- Shuts the greased gear case of a small track drive and clamps its motor. The other half ends at a flat plane through the worm's axis. Datum: the motor's front face on that axis; X toward the worm, Y across, depth from the plane.
- Motor: 24.4 mm can, X 0 to -30.8, with a 6.4 mm nose.
- Worm: 8.2 mm, X 6 to 18.5.
- Ball bearing: 6 x 3 mm, X 24.3 to 27.3. It takes 17 N of thrust either way (0.125 N·m peak on a wheel of 7.5 mm radius).
- Worm wheel: 16.2 mm across, 2.5 mm deep, on a fixed 3 mm axle at (14, -11) that ends 5 mm deep.
- 2.9 mm screws at (-12, ±16.6) and (30.5, -9).
- Room round the gears: 7.2 mm deep.
- 40,000 a year.

One moulding does three jobs: lid, half bearing housing and motor clamp. Glass-filled nylon keeps the worm and its wheel at their distance.

The gear dome is 6.2 mm deep with a 1.8 mm floor, inside the 7.2 mm allowed. A boss on the floor holds the axle's end in a 3.1 mm bore and stops 0.2 mm short of the wheel. The bearing lies in a half-round seat of 6 mm. Lips of 4.8 mm bore on either side catch its outer ring, so thrust goes into the case both ways.

A saddle with 1.8 mm walls covers 20.5 mm of the motor's can and presses it into the opposite half. Its bed is 24.4 mm, like the can, which by itself leaves no squeeze, and moulding tolerance could leave the motor loose. So two crush ribs 0.3 mm high stand near the bed's bottom, midway between the two screws beside the can. They are 0.6 mm wide at the foot and only 3 mm long, so that the screws can crush them and still close the joint: 3.6 mm² of dry nylon at 180 MPa takes about 0.65 kN, or 0.32 kN a screw. Ribs along the whole bed would take 4.4 kN. The flange is 2 mm thick at the three screws. The half-round seats open at the joint plane and the axle's bore runs square to it, so the part leaves its mould without slides.

The part in build123d (millimetres):

```python
"""Motor cover. Shuts the gear case, which is packed with PTFE grease, and holds the motor in its cradle.

The brief's datum lies at (16, 33, -22) here; X and Y run the same way, and depth runs toward -Z.
"""

from build123d import *

DRAFT = 0.6
CLEAR = 3.3
BOSS = 6.2
WHEEL_S = 30
WHEEL_H = 22
SHELL_T = 1.8
AXLE_D = 3
AXLE_SEAT = AXLE_D + 0.1
AXLE_START = -27.3
DRIVE_AXLE = (WHEEL_S, WHEEL_H)
WORM_MODULE, WORM_WHEEL, WORM_PD, WORM_FACE = 0.6, 25, 7, 5
WORM_Z = -22
LID_Z = -28.2
GEARCASE_R = 13.7
CHAMBER_R = 12.2
WORM_H = WHEEL_H + (WORM_MODULE * WORM_WHEEL + WORM_PD) / 2
MOTOR_S = 16
MOTOR_D = 24.4
NOSE_D = 6.4
LID_SCREWS = [(4, WORM_H + 16.6), (4, WORM_H - 16.6), (46.5, 24)]
THRUST_S, THRUST_D, THRUST_W, THRUST_END = 40.3, 6, 3, 45.4  # ball bearing 692


def discs(d, *spots):
    with BuildSketch() as sketch:
        with Locations(*(spots or [(0, 0)])):
            Circle(d / 2)
    return sketch.sketch


def oblongs(w, l, r, *spots):
    with BuildSketch() as sketch:
        with Locations(*(spots or [(0, 0)])):
            RectangleRounded(w, l, r) if r else Rectangle(w, l)
    return sketch.sketch


def span(x0, x1, y0, y1, r=0):
    return oblongs(abs(x1 - x0), abs(y1 - y0), r, ((x0 + x1) / 2, (y0 + y1) / 2))


def link(a, b, d):
    with BuildSketch() as sketch:
        SlotCenterPoint((Vector(a) + Vector(b)) / 2, b, d)
    return sketch.sketch


def rise(sketch, z0, z1, draft=DRAFT, mode=Mode.ADD, on=Plane.XY):
    """Extrudes a sketch from z0 to z1, up or down; it narrows by the draft on the way."""
    faces, turn = (sketch.faces(), 0) if z1 > z0 else (sketch.mirror(Plane.XZ).faces(), 180)
    prism = extrude([f if f.normal_at().Z > 0 else -f for f in faces], amount=abs(z1 - z0), taper=draft, mode=Mode.PRIVATE)
    return add(on.offset(z0).location * Rot(turn, 0, 0) * prism, mode=mode)


def sink(sketch, z0, z1, draft=DRAFT, on=Plane.XY):
    return rise(sketch, z0, z1, draft, Mode.SUBTRACT, on)


def worm_housing(inset=0.0):
    """The gear case's parts round the worm and round its bearing."""
    return [span(MOTOR_S + 3 * inset, 39 - inset, WHEEL_H, WORM_H + 6.5 - inset, 1.5),
            span(WHEEL_S, THRUST_END - inset, WORM_H - 5 + inset, WORM_H + 5 - inset, 2.5)]


def bearing_seat():
    """Half lies in this cover and half in the opposite half of the case; a lip on either side holds the outer ring."""
    sink(discs(THRUST_D - 1.2), WHEEL_S, THRUST_S + THRUST_W + 0.5, 0, MOTOR_AXIS)
    sink(discs(THRUST_D), THRUST_S, THRUST_S + THRUST_W, 0, MOTOR_AXIS)


def gear_chamber():
    return discs(2 * CHAMBER_R, DRIVE_AXLE) + span(MOTOR_S + SHELL_T, 37.2, WHEEL_H + 3, WORM_H + 4.7, 0.6)


MOTOR_AXIS = Plane((0, WORM_H, WORM_Z), x_dir=(0, -1, 0), z_dir=(1, 0, 0))
LID_FLANGE, SADDLE_S = 2, -4.5
CRUSH_H, CRUSH_L = 0.3, 3  # crush ribs, with flanks at 45 degrees

start, outer = SADDLE_S, MOTOR_D / 2 + SHELL_T
with BuildPart() as saddle:
    rise(discs(2 * outer), start - 1, MOTOR_S + 3, 0, on=MOTOR_AXIS)
    rise(span(start, MOTOR_S + SHELL_T, WORM_H - 20, WORM_H + 20), WORM_Z, WORM_Z - 15, mode=Mode.INTERSECT)
with BuildPart() as bed:
    rise(discs(MOTOR_D), start - 2, MOTOR_S + 1, 0, on=MOTOR_AXIS)
    rise(span(start - 1, MOTOR_S + 0.14, WORM_H - 20, WORM_H + 20), WORM_Z + 1, WORM_Z - 13, mode=Mode.INTERSECT)
    # What is cut from the bed here stays on the saddle: two crush ribs between the screws, which press the motor into the opposite half
    for angle in (-20, 20):
        rib = Rot(0, 0, angle) * Pos(0, MOTOR_D / 2) * Rot(0, 0, 45) * oblongs(CRUSH_H * 2**0.5, CRUSH_H * 2**0.5, 0)
        sink(rib, LID_SCREWS[0][0] - CRUSH_L / 2, LID_SCREWS[0][0] + CRUSH_L / 2, 0, MOTOR_AXIS)
with BuildPart() as cover:
    ears = link(LID_SCREWS[0], LID_SCREWS[1], BOSS + 0.6) + link(DRIVE_AXLE, LID_SCREWS[2], BOSS + 0.6)
    rise(ears, WORM_Z, WORM_Z - LID_FLANGE, 0)
    for outline in (discs(2 * GEARCASE_R - 0.2, DRIVE_AXLE), *worm_housing(0.1)):
        rise(outline, WORM_Z, LID_Z)
    add(saddle.part)
    add(bed.part, mode=Mode.SUBTRACT)
    sink(gear_chamber(), WORM_Z, LID_Z + SHELL_T)
    sink(discs(NOSE_D + 0.1), MOTOR_S - 1, MOTOR_S + SHELL_T + 1, 0, MOTOR_AXIS)
    bearing_seat()
    rise(discs(BOSS, DRIVE_AXLE), LID_Z + SHELL_T, WORM_Z - WORM_FACE / 2 - 0.2, 1)
    sink(discs(AXLE_SEAT, DRIVE_AXLE), WORM_Z - WORM_FACE / 2 - 0.2, AXLE_START, 0)
    sink(discs(CLEAR, *LID_SCREWS), WORM_Z, WORM_Z - LID_FLANGE, 0)

result = cover.part
```
